On the front door of an ice cream kiosk, a row of lit signs forms a little cart. This one is the cart's wheel, and it should glow over its whole face.

Datum: the wheel's centre, on the door's outer face. The door is 1.5 mm steel with an 8 mm lead hole at the centre and 3.4 mm holes 40 mm to the left and right. The light comes from one round LED module, 20 mm across and 4 mm thick, over the lead hole. The neighbouring sign, to the left, is 12 mm thick, and its end is hollowed to a radius of 61 mm about the datum; the wheel should stand proud of it. No fixings may show from the front. Children will lean on it, so allow 50 N. Indoors, wiped daily, 300 a year.

A plain disc of translucent acrylic is both the lens and the body, so there is no separate box to build. At 120 mm across it leaves a 1 mm gap along the neighbour's hollowed end. At 20 mm thick it stands 8 mm proud.

The router cuts the outline and seven pockets in the back, each 24 mm across and 6 mm deep. That gives each LED module 2 mm all round and leaves 14 mm of acrylic in front of it to spread the light.

The middle module alone wouldn't make the whole face glow. Light enters acrylic at up to 42° from straight ahead, so it gets 14 × tan 42° = 13 mm past the module's edge: a bright patch about 45 mm across, with only faint scattered light out to the rim. So six more of these modules sit round it, on a 40 mm radius at 30°, 90° and so on from the line of the screws. That leaves scattered light at most 10 mm to fill. Their pockets stay 8 mm inside the rim and 7 mm clear of the screws' threads. Grooves 5 mm wide and 6 mm deep bring their leads to the middle pocket, so the door needs no more holes. The six modules, 12 V and 1 W each, are asked of the wiring's designer; the lead through the door then feeds 7 W.

Two blind M3 threads at ±40 mm take screws from inside the door. They are 7.3 mm deep, so an M3 × 8 screw through the 1.5 mm sheet engages 6.5 mm and can't bottom. The tap drill stops 11.2 mm below the face, which stays unbroken.

The part in CadQuery (millimetres):

```python
"""Wheel sign."""

import cadquery as cq

LAMP = (20, 4)
POCKET_DEPTH = 6
thick, screws, lamps = 20, [(-40, 0), (40, 0)], [(0, 0)]
OUTER_LAMPS, LEAD_GROOVE = (40, 6, 30), 5  # radius, count and first angle; width of the grooves for their leads
PITCH = {3: 0.5, 4: 0.7, 5: 0.8, 6: 1, 8: 1.25}


def drill(body, diameter, depth, places):
    """Holes into the back of the body, up from z = 0."""
    return body.cut(cq.Workplane("XY").pushPoints(places).circle(diameter / 2).extrude(depth))


def tap(body, size, depth, places):
    """Blind metric threads, with the tap drill three pitches deeper."""
    body = drill(body, size, depth, places)
    return drill(body, size - PITCH[size], depth + 3 * PITCH[size], places)


size = 3
radius, count, first_angle = OUTER_LAMPS

part = cq.Workplane("XY").circle(60).extrude(thick)
part = drill(part, LAMP[0] + 4, POCKET_DEPTH, lamps)
part = part.cut(
    cq.Workplane("XY")
    .polarArray(radius, first_angle, 360, count)
    .circle(LAMP[0] / 2 + 2)
    .extrude(POCKET_DEPTH)
)
for angle in (30, 90, 150):  # each groove joins two outer pockets through the middle one, where the door's lead hole is
    part = part.cut(
        cq.Workplane("XY")
        .transformed(rotate=(0, 0, angle))
        .rect(2 * radius, LEAD_GROOVE)
        .extrude(POCKET_DEPTH)
    )

result = tap(part, size, 7.3, screws)
```
